On a splash-proof flying toy, a finger on the outside must work a small switch on the circuit board inside. Heights count from the board's top face: the switch's key stands at 1.6 mm and moves 0.25 mm; above it, on the same axis, a sleeve in the cover begins at 10.3 mm with a 4.45 mm pocket for a soft 3 × 1 mm O-ring, followed by a 3.2 mm bore that opens at about 13.2 mm. Moulded engine fins stand beside the opening; the nearest rises to 16.7 mm, with its face 1.8 mm from the axis. The button must not fall out, even before the cover is closed; 100,000 a year.

One turned-looking ABS shape does it, moulded in two halves of a tool that part at the flange, so both stems taper away from that line.

The upper stem is 2.84 mm at its tip and about 3.0 mm at the flange, so it runs free in the bore and fills the O-ring. The ring seals it and also grips it while the cover is still open. The tip is rounded and stands at 18.8 mm, 2.1 mm above the nearest fin, where a finger finds it.

A 5.6 mm flange, 1 mm thick, is too wide for the pocket and keeps the button captive. Its top lies 0.3 mm below the sleeve, so a closed cover doesn't press the switch. The lower stem, 2.8 mm at its end, reaches down to the key.

CAD program (CadQuery, mm):

```python
"""Power button, upright on the z axis. The board's top face, from which the brief counts heights, lies at z = 30."""

import math
import cadquery as cq

DRAFT = 1
RIB_DRAFT = 0.6
BOARD_Z = 29.2
BOARD_T = 0.8
BOARD_TOP = BOARD_Z + BOARD_T
BUTTON_D = 3
BUTTON_TOP = 48.8
BUTTON_FLANGE_D = 5.6
BUTTON_FLANGE_Z = 39
SWITCH_H = 1.6


def slope(angle):
    return math.tan(math.radians(angle))


stem_z = BOARD_TOP + SWITCH_H
stem_r = (BUTTON_D - 0.2) / 2
flange_r = BUTTON_FLANGE_D / 2
flange_top = BUTTON_FLANGE_Z + 1
cap_r = (BUTTON_D - 0.16) / 2

button = (
    cq.Workplane("XZ")
    .polyline([
        (0, stem_z),
        (stem_r, stem_z),
        (stem_r + (BUTTON_FLANGE_Z - stem_z) * slope(DRAFT), BUTTON_FLANGE_Z),
        (flange_r + (flange_top - BUTTON_FLANGE_Z) * slope(RIB_DRAFT), BUTTON_FLANGE_Z),
        (flange_r, flange_top),
        (cap_r + (BUTTON_TOP - flange_top) * slope(RIB_DRAFT), flange_top),
        (cap_r, BUTTON_TOP),
        (0, BUTTON_TOP),
    ])
    .close()
    .revolve(360, (0, 0), (0, 1))
    .edges(">Z")
    .fillet(0.6)
)

result = button
```
